- Job: keep dust out of a 300 mm wafer shipping box, all round the joint between its removable door and the frame.
- Sizes are measured inward from the door's outline (365 x 307 mm, R13.5) and back from its front face.
- Groove in the door: 5.2 to 9.2 mm in, floor 17 mm back. Its outer wall ends 19 mm back, its inner wall 20.8 mm.
- Frame: a flat ledge 21 mm back when the door is latched. Centring ribs stand up to 3 mm in from the outline; the seal must not reach them.
- Between the latches the door bows up to 0.7 mm away from the ledge.
- Closing force: at most 60 N for the whole ring.
- Pressure: up to 20 mbar, either way.
- -20 to 60 °C; washed in deionised water at 60 °C; no grease.
- Exchanged between trips from the door's inner side.
- 60,000 a year.

The door bows, so the seal must still touch where the ledge is 0.7 mm further off. I use a lip, which bends instead of being squeezed solid. Its free tip stands 22.5 mm back, 1.5 mm past the ledge, so 0.8 mm of fold remains between the latches.

The lip is about 1 mm thick and leans outward. Higher pressure outside then presses it onto the ledge; pressure inside can only lift it and let clean air out. The tip starts 5.2 mm in, which leaves it 2 mm to slide before it meets the ribs.

The foot is 3.6 mm wide in a 4 mm groove. A barb on each side, 0.35 mm larger than the groove, grips the wall, so the ring needs no glue and pulls out for exchange.

EPDM stands hot water and stays elastic at -20 °C. The ring is compression moulded in one piece, because a joint would put a step in the lip where dust could pass. The closing force is estimated at 56 N and is to be tested.

The model, in FreeCAD:

```python
"""Gasket."""

import FreeCAD as App
import Part
from FreeCAD import Vector

PLAY = 0.2
DOOR_W = 365
DOOR_H = 307
DOOR_R = 13.5
WELL_DEPTH = 21
STEP = 3.2
TRAY_T = 2.5
TRAY_FLOOR = 14.5
TRAY_BACK = TRAY_FLOOR + TRAY_T
SEAL_OUT, SEAL_IN, SEAL_RIB = STEP + 2, STEP + 6, 2  # gasket groove, in from the door's edge
SQUEEZE, SEAL_LIP, SEAL_BARB = 1.5, 1.1, 0.35  # the lip follows the door as it bows


def round_door(section):
    """A section of (inset from the door's edge, depth) led all round the door."""
    x, y = DOOR_W / 2 - DOOR_R, DOOR_H / 2 - DOOR_R  # centre of the corner's rounding
    centre, axis = Vector(x, y, 0), Vector(0, 0, 1)
    points = [Vector(DOOR_W / 2 - inset, y, z) for inset, z in section]
    face = Part.Face(Part.makePolygon(points + points[:1]))

    side = face.extrude(Vector(0, -2 * y, 0))
    corner = face.revolve(centre, axis, 90)
    end = face.rotated(centre, axis, 90).extrude(Vector(-2 * x, 0, 0))
    half = [side, corner, end]

    # the other corner of each half joins the end to the next side
    next_face = face.rotated(centre, axis, 90).translated(Vector(-2 * x, 0, 0))
    half.append(next_face.revolve(Vector(-x, y, 0), axis, 90))

    other_half = [piece.rotated(Vector(0, 0, 0), axis, 180) for piece in half]
    return half[0].multiFuse(half[1:] + other_half).removeSplitter()


def make_gasket():
    """A lip seal on a barbed foot, drawn free; the frame's ledge folds the lip outward."""
    waist, top, tip = TRAY_BACK + SEAL_RIB / 2, TRAY_BACK + SEAL_RIB, WELL_DEPTH + SQUEEZE
    foot = [(SEAL_OUT + PLAY, top), (SEAL_OUT - SEAL_BARB, waist), (SEAL_OUT + PLAY, TRAY_BACK), (SEAL_IN - PLAY, TRAY_BACK), (SEAL_IN + SEAL_BARB, waist)]
    lip = [(SEAL_IN, top), (SEAL_OUT + SEAL_LIP, tip), (SEAL_OUT, tip), (SEAL_IN - SEAL_LIP - 0.3, top)]
    return round_door(foot + lip)


result = make_gasket()
Part.show(result)
```
